This is the upright of the rover's front suspension: two pairs of links hold its upper part, and the steering head plugs into its lower end.

Measure from the knee, the point on the leg's axis where the head is located.
- Links: pins across the leg at 97 and 159 mm up. They have 6 mm journals in flanged bushes, 8 mm outside with 1 mm flanges. The links' inner faces are 22.5 mm apart.
- Steering head: a tang 17.3 mm square reaches 24 mm up from the knee, with M3 cross threads at 0 and 17 mm. Its arm leaves toward the wheel, as wide as the tang, and reaches 7 mm above the knee.
- Wheel centre: 87 mm below the knee along the axis.

Worst load is 40 N at the wheel's centre, square to the leg, when the wheel runs into a kerb. Two cables are clipped along one side. Outdoor use; ten a year.

Stock square tube fits nearly everything here. A 20 x 20 x 1.2 mm section is 17.6 mm inside, so the tang slides in, and with both bush flanges it is 22 mm wide between links 22.5 mm apart. It also gives the cable clips a flat face. 6063 is the usual alloy for such tube.

The highest bending is at the lower link pin: 40 N x 184 mm = 7,360 N mm. With the 8 mm bores taken out the section has about 520 mm³, so the stress is 14 MPa, far below yield.

The tube is sawn 175 mm long, from 7 mm below the knee to 9 mm above the top pin. The bush bores are reamed in line through both walls, so the pins turn freely. The wall that faces the wheel is notched up to 9 mm above the knee, which lets the head's arm out with 2 mm to spare. The notch's corners are rounded to 2.6 mm.

CAD program (CadQuery, mm):

```python
"""Fork leg."""

import cadquery as cq

CLEAR = {2.5: 2.9, 3: 3.4, 4: 4.5}
LEAD_IN = 0.3
TUBE, TUBE_WALL, TUBE_END, TUBE_NOTCH, TANG_SCREW_Z = 20, 1.2, -7, 9, (0, 17)
FORK_PINS = 62
FORK_L = 159
FORK_TOP = FORK_L + 9


def square_tube(top):
    """20 x 20 tube from below the knee up to top, notched for a steering head's tang."""
    inside = TUBE - 2 * TUBE_WALL
    notch = (
        cq.Workplane("XY", origin=(-TUBE / 2, 0, TUBE_END - TUBE / 2))
        .box(TUBE_WALL, inside, TUBE_NOTCH - TUBE_END + TUBE / 2, centered=(False, True, False))
        .edges("|X and >Z")
        .fillet(2.6)
    )
    return (
        cq.Workplane("XY", origin=(0, 0, TUBE_END))
        .rect(TUBE, TUBE)
        .rect(inside, inside)
        .extrude(top - TUBE_END)
        .cut(notch)
    )


leg = (
    square_tube(FORK_TOP)
    .copyWorkplane(cq.Workplane("XZ", origin=(0, -TUBE / 2, 0)))
    .pushPoints([(0, z) for z in TANG_SCREW_Z])
    .hole(CLEAR[3])
    .copyWorkplane(cq.Workplane("XZ", origin=(0, -TUBE / 2, 0)))
    .pushPoints([(0, z) for z in (FORK_L, FORK_L - FORK_PINS)])
    .hole(8)
    .faces("<Y or >Y")
    .edges("%CIRCLE")
    .edges(cq.selectors.RadiusNthSelector(-1))
    .chamfer(LEAD_IN)
)

result = leg
```
